An active side stick is mounted on the front of a narrow pedestal beside the pilot. Design the front panel that carries it. Heights are in mm from the cockpit floor, x from the pedestal's middle.

The pedestal's side walls are 137 apart over their outer faces and 332 high, with an armrest on top. Their front flanges hold M4 nuts at x ±54.5, heights 32, 174 and 312. The stick's flat back has four M5 threads at x ±30, heights 215 and 295, and its cable leaves at x 0, height 255.

The stick weighs 4.6 kg, with its centre about 60 in front of the panel. The pilot may pull 100 N at a point 190 above the middle of its fixing, and the mount must not feel springy. The deck heaves at 5 m/s². Five a year.

The hand's pull makes 100 N × 190 mm = 19 N m, and the stick's own weight adds 4 N m. This couple bends the panel between its rows of screws, so stiffness decides the thickness.

I take 5 mm steel, ordered as hot-rolled S235, because DC01 sheet normally ends at 3 mm. Across the cable hole 117 mm of width remains, with a modulus of 488 mm³, so the stress is at most 47 MPa. A 2 mm panel would be nearly 16 times softer, and the pilot would feel it as play.

The panel is a flat laser-cut plate, 137 × 310 mm, powder-coated. It covers the walls' full width and ends 4 mm under the armrest. Six 4.5 mm holes meet the nuts in the flanges, and four 5.5 mm holes take the stick's screws from behind. A 20 mm hole passes the cable. The corners are rounded to 8 mm.

CAD program (CadQuery, mm):

```python
"""Pedestal front, drawn lying flat: y is the height from the cockpit floor, z points forward to the stick."""

import cadquery as cq

PEDESTAL_W = 137
PEDESTAL_H = 332
END_SCREWS = [(x * (PEDESTAL_W / 2 - 14), z) for x in (-1, 1) for z in (32, 174, 312)]
STICK_PLATE_T = 5
SIDE_STICK_Z, SIDE_STICK_SCREWS = 255, [(x, z) for x in (-30, 30) for z in (-40, 40)]
CLEAR = {3: 3.4, 4: 4.5, 5: 5.5, 6: 6.6, 8: 9, 10: 11, 12: 13.5, 16: 17.5}


def make_pedestal_front():
    return (
        cq.Workplane("XY")
        .center(0, PEDESTAL_H / 2 + 7)
        .rect(PEDESTAL_W, PEDESTAL_H - 22)
        .extrude(STICK_PLATE_T)
        .edges("|Z")
        .fillet(8)
        .faces(">Z")
        .workplane(origin=(0, 0, 0))
        .pushPoints(END_SCREWS)
        .hole(CLEAR[4])
        .center(0, SIDE_STICK_Z)
        .pushPoints(SIDE_STICK_SCREWS)
        .hole(CLEAR[5])
        .pushPoints([(0, 0)])
        .hole(20)
    )


result = make_pedestal_front()
```
